- Purpose: turns a rod's stroke into rotation of an angle sensor, so that a barn robot knows how far its kerb-feeling wing has folded.
- Rod stroke: 42 mm, nearly straight.
- Sensor: reads 90° in all. It can be placed nearer to or further from the rod to suit.
- Sensor shaft: 8.1 mm in diameter with two flats 6.5 mm apart, 5.7 mm long. A 12 mm shoulder lies above, an M6 thread and nut below.
- Rod end: a fork with an 8 mm gap and an 8 mm pin, in a plain bearing 10 mm outside and 6 mm long.
- Load: the sensor's friction and the weight of the rod's end; the wing's stops and spring act elsewhere.
- It hangs under the scraper's top plate, in splashing slurry.
- 800 a year.

Length decides this part. At 33 mm between centres, half the stroke gives asin(21/33) = 39.6°, so the sensor turns 79° of its 90°. That uses most of the signal and keeps 5° spare at each end for setting. At 29 mm it would need about 93° and run off the scale.

The lever is 6 mm thick, which suits the bearing's length and stands 0.3 mm proud of the shaft's flats, so the nut clamps the lever and not the shaft. The matching hole is 8.2 mm with flats 6.6 mm apart. The flats make the shaft turn with the lever, and the nut takes out the play.

With hardly any load, the 21 mm width simply leaves 5.5 mm around the 10 mm eye. The outline and flatted hole are laser-cut in 304 and the eye is reamed; tumbling removes the burrs before passivation.

The model, in CadQuery:

```python
"""Sensor lever."""

import cadquery as cq

LEVER_T = 6
SENSOR_LEVER = 33


def make_sensor_lever():
    flats = (
        cq.Workplane("XY")
        .circle(4.1)
        .extrude(LEVER_T / 2, both=True)
        .intersect(cq.Workplane("XY").box(10, 6.6, LEVER_T))
    )
    lever = (
        cq.Workplane("XY")
        .center(SENSOR_LEVER / 2, 0)
        .slot2D(SENSOR_LEVER + 21, 21)
        .extrude(LEVER_T / 2, both=True)
        .cut(flats)
        .faces(">Z")
        .workplane(origin=(SENSOR_LEVER, 0, 0))
        .hole(10)
    )
    return lever


result = make_sensor_lever()
```
